A rail robot's wheel hub slides on an upright 8 mm shaft and needs something on top to hold it down and cover the end of its rubber.

Measured from the hub's top face: the hub has a recess 16 mm in diameter and 5.5 deep, and the shaft ends 6.5 mm down with an M4 thread 10 deep. An M4 × 12 button-head screw (head 7.6 × 2.2) goes into it. The hub is 34 mm in diameter and its rubber 40. The rail's web passes 20.5 mm from the axis and starts to flare toward the wheel 4 mm above the hub's face, so nothing may stand higher than that near the web. The rail pushes the wheel up the shaft with as much as 180 N. It works in damp, dusty tunnels. Make 40 a year.

The 180 N goes from the hub through this piece into the screw, so it must bear on the hub's top face and never on the shaft's end. It is turned from 6061 aluminium in two clampings and anodised against the damp.

A boss of 15.94 mm centres it in the recess with 0.06 mm of play. At 5 mm long it stops 0.5 mm short of the bottom, so the disc lies flat on the hub, and 1.5 mm short of the shaft's end, so the screw's whole pull presses the hub down. The disc itself is 1.5 mm thick; round the boss it carries the screw's pull. Tightened to 1.5 N m, the screw pulls with about 1.5/(0.2 × 0.004) = 1875 N, which makes 1875/(π × 15.94 × 1.5) = 25 MPa of shear, and the rail's load adds at most 180/(π × 15.94 × 1.5) = 2.4 MPa. 6061-T6 yields in shear at about 160 MPa.

Its diameter of 39.5 mm covers the rubber's end but stays inside it, 0.75 mm from the web. The screw's head sits in an 11 mm counterbore, 3.5 deep, so it ends 1.3 mm below the surface. That leaves 3 mm under the head and 7.5 mm of thread in the shaft.

CAD program (build123d, mm):

```python
"""Top disc. z = 0 lies on the hub."""

from build123d import *

BREAK = 0.3
M4_CLEAR = 4.5
SLIP = 0.03
DISC_D, DISC, DISC_BOSS_D, DISC_BOSS, DISC_BORE_D, DISC_BORE = 39.5, 1.5, 16, 5, 11, 3.5
UP = (Align.CENTER, Align.CENTER, Align.MIN)
DOWN = (Align.CENTER, Align.CENTER, Align.MAX)


def rims(shape, *diameters):
    """The circular edges of these diameters."""
    return [e for e in shape.edges().filter_by(GeomType.CIRCLE) if any(abs(2 * e.radius - d) < 1e-3 for d in diameters)]


def at_height(edges, *heights):
    return [e for e in edges if any(abs(e.center().Z - z) < 1e-3 for z in heights)]


with BuildPart() as disc:
    Cylinder(DISC_D / 2, DISC, align=UP)
    Cylinder((DISC_BOSS_D - 2 * SLIP) / 2, DISC_BOSS, align=DOWN)
    with Locations((0, 0, DISC)):
        CounterBoreHole(M4_CLEAR / 2, DISC_BORE_D / 2, DISC_BORE)
    chamfer(at_height(rims(disc, DISC_D, DISC_BORE_D, DISC_BOSS_D - 2 * SLIP), DISC, -DISC_BOSS), BREAK)

result = disc.part
```
